Design the bridge that holds the lift nut and lift motor over a robot arm's roll drive; 600 a year. Datum: the arm's deck and the elbow axis, x forward; tool shaft at x 200.

- Deck: two ribs, y ±32 to ±40, ending at x 166. Dowels, 4 mm, at (139, ±36); M4 screws from below at x 118 and 160, y ±36.
- Lift nut: body 42 × 15 hanging from a 54 flange at +47, six M3 on 48. It needs 0.2 of float all round.
- Motor plate: 64 wide, underside at +31, slid in from behind; M4 at x 119.2 and 133.2, y ±26.5.
- Lift belt and its pulleys: 40 wide, heights 9.5 to 30, axes at x 132.7 and 200.
- Roll pulley and belt below: up to +15.5.
- Two M3 cover posts at (232, ±17.5).

Stay within 41 of the centre line and, at the nose, of the shaft. Lift force: 400 N. Nut face parallel to the deck within ±0.02.

The nut hangs 34 ahead of the ribs, so the bracket is a cantilever that has to stay square. I mill it in one piece from 6061-T6, lying on the nut's face while the feet are cut. The two are then parallel, with no joint between.

It is 80 wide with a round nose of radius 40, and 47 high. Two legs 8 wide stand on the ribs. The bridge starts at +19, which clears the roll pulley by 3.5. A channel 45 wide, cut up to +31 and open to the rear, gives the lift belt 2.5 on each side. Over the channel 16 mm remain. Even this strip alone, 80 wide, sees only about 4 MPa from 400 N × 34 mm.

Behind x 164 the top is cut down to ledges at +31, 66 wide between side walls, for the motor plate.

The nut's seat is 42.4 across for the float. One dowel hole is round and the other a slot, so small errors in spacing don't bind.

The part in build123d (millimetres):

```python
"""Nut bracket."""

import math
from build123d import *

OUTER_LINK = 200
PITCH = {3: 0.5, 4: 0.7, 5: 0.8, 8: 1.25}
LEAD_IN = 0.5
DOWEL = (4, 12)
DOWEL_SLOT = 1  # the second dowel of a pair stands in a slot so much longer, which points at the first
DECK_W = 80
DECK_TAIL_W = 66
DECK_FRONT = 166
DECK_R = 9
TUB_W = 64
NUT_RING_D = 42
NUT_PCD = 48
BELT_PITCH = 3
LIFT_BELT = dict(small=30, large=40, teeth=80, width=10)
MOTOR_BELT = dict(small=20, large=60, teeth=76, width=10)
ROLL_BELT = dict(small=20, large=80, teeth=116, width=15)


def pitch_r(belt, wheel):
    return belt[wheel] * BELT_PITCH / (2 * math.pi)


def centres(belt):
    """The distance between the axes at which this belt lies taut."""
    small, large, c = pitch_r(belt, "small"), pitch_r(belt, "large"), belt["teeth"] * BELT_PITCH / 3
    for _ in range(20):
        a = math.asin((large - small) / c)
        c = (belt["teeth"] * BELT_PITCH - small * (math.pi - 2 * a) - large * (math.pi + 2 * a)) / (2 * math.cos(a))
    return round(c, 2)


IDLER_X = OUTER_LINK - centres(ROLL_BELT)
ROLL_MOTOR_X = IDLER_X - centres(MOTOR_BELT)
LIFT_MOTOR_X = OUTER_LINK - centres(LIFT_BELT)
BRACKET_LEG, BRACKET_LEDGE, BRACKET_T, BRACKET_REAR, BRACKET_BLOCK_X, BRACKET_R, BRACKET_WINDOW_W = 19, 31, 47, 108, 164, 6, 45
BRACKET_SCREW_X = (118, 160)
BRACKET_DOWEL_X = 139
BRACKET_THREAD = 9.5
LEG_Y = (DECK_W + TUB_W) / 4
NUT_THREAD, NUT_FLOAT = 7.5, 0.2  # the screw nut floats in its seat until the shaft has centred it over the spline nut
MOTOR_PLATE_SCREWS = [(x, side * 26.5) for x in (-13.5, 0.5) for side in (-1, 1)]
NOSE_SCREWS = [(OUTER_LINK + 32, side * 17.5) for side in (-1, 1)]
DOWN = (Align.CENTER, Align.CENTER, Align.MAX)
FLIP = Rot(180, 0, 0)


def polar(radius, angle):
    return radius * math.cos(math.radians(angle)), radius * math.sin(math.radians(angle))


def bolt_circle(pcd, count, start=0, x=0):
    return [(x + u, v) for u, v in (polar(pcd / 2, start + 360 * k / count) for k in range(count))]


def on(points, z, flip=False):
    """Places on the level z, whose holes go down, or up if flip."""
    return [Pos(x, y, z) * FLIP if flip else Pos(x, y, z) for x, y in points]


def tapped(size, depth):
    """A blind thread, and the tap drill's hole beyond it."""
    Cylinder(size / 2, depth, align=DOWN, mode=Mode.SUBTRACT)
    Cylinder((size - PITCH[size]) / 2, depth + 2 * PITCH[size], align=DOWN, mode=Mode.SUBTRACT)


def sunk(diameter, depth):
    Cylinder(diameter / 2, depth, align=DOWN, mode=Mode.SUBTRACT)


def seat(diameter, depth, edge=LEAD_IN):
    """A bore with its lead-in."""
    sunk(diameter, depth)
    Cone(diameter / 2, diameter / 2 + edge, edge, align=DOWN, mode=Mode.SUBTRACT)


def dowel_slot(place, d):
    with BuildSketch() as slot:
        with Locations(place):
            SlotCenterToCenter(DOWEL_SLOT, d, rotation=90)
    return slot.sketch


BRACKET_SCREWS = [(x, side * LEG_Y) for x in BRACKET_SCREW_X for side in (-1, 1)]
BRACKET_DOWELS = [(BRACKET_DOWEL_X, side * LEG_Y) for side in (-1, 1)]
ROLL_PLATE_HOLES, LIFT_PLATE_HOLES = [[(at + x, y) for x, y in MOTOR_PLATE_SCREWS] for at in (ROLL_MOTOR_X, LIFT_MOTOR_X)]


def lane(rear, front, width, radius=DECK_R):
    """A pocket along the arm."""
    with BuildSketch() as outline:
        with Locations(((rear + front) / 2, 0)):
            RectangleRounded(front - rear, width, radius)
    return outline.sketch


def nose_room():
    """All that lies ahead of the deck's ribs and the bracket's legs."""
    return lane(DECK_FRONT, OUTER_LINK + DECK_W / 2 + DECK_R, DECK_W + 2 * DECK_R)


def between_legs(rear):
    return lane(rear - 2 * DECK_R, DECK_FRONT + 2 * DECK_R, TUB_W)


NUT_SCREWS = bolt_circle(NUT_PCD, 6, 0, OUTER_LINK)
NUT_SEAT_D = NUT_RING_D + 2 * NUT_FLOAT


def bracket_outline():
    with BuildSketch() as outline:
        with Locations((OUTER_LINK, 0)):
            Circle(DECK_W / 2)
            Rectangle(OUTER_LINK - BRACKET_REAR, DECK_W, align=(Align.MAX, Align.CENTER))
    return outline.sketch


def bracket_step():
    """What is cut down to the ledges, on which the lift motor's plate slides in from behind."""
    return lane(BRACKET_REAR - 2 * BRACKET_R, BRACKET_BLOCK_X, DECK_TAIL_W, BRACKET_R)


def bracket_channel():
    """The way of the lift belt and its pulleys, under the motor plate and the nut. It is open to the rear."""
    with BuildSketch() as channel:
        with Locations((OUTER_LINK, 0)):
            Circle(BRACKET_WINDOW_W / 2)
            Rectangle(OUTER_LINK - BRACKET_REAR + 2 * BRACKET_R, BRACKET_WINDOW_W, align=(Align.MAX, Align.CENTER))
        fillet(channel.vertices().group_by(Axis.X)[0], 1.5 * BRACKET_R)
    return channel.sketch


with BuildPart() as bracket:
    extrude(bracket_outline(), BRACKET_T)
    extrude(Pos(0, 0, BRACKET_LEDGE) * bracket_step(), BRACKET_T, mode=Mode.SUBTRACT)
    for pocket, depth in ((nose_room(), BRACKET_LEG), (between_legs(BRACKET_REAR), BRACKET_LEG), (bracket_channel(), BRACKET_LEDGE)):
        extrude(pocket, depth, mode=Mode.SUBTRACT)
    with Locations((OUTER_LINK, 0, BRACKET_T)):
        seat(NUT_SEAT_D, BRACKET_T, 0.3)
    with Locations(*on(NUT_SCREWS + NOSE_SCREWS, BRACKET_T)):
        tapped(3, NUT_THREAD)
    with Locations(*on(BRACKET_SCREWS, 0, flip=True)):
        tapped(4, BRACKET_THREAD)
    with Locations(*on(BRACKET_DOWELS[:1], 0, flip=True)):
        sunk(DOWEL[0], DOWEL[1] / 2 + LEAD_IN)
    extrude(dowel_slot(BRACKET_DOWELS[1], DOWEL[0]), DOWEL[1] / 2 + LEAD_IN, mode=Mode.SUBTRACT)
    with Locations(*on(LIFT_PLATE_HOLES, BRACKET_LEDGE)):
        sunk(4, BRACKET_LEDGE - BRACKET_LEG)

result = bracket.part
```
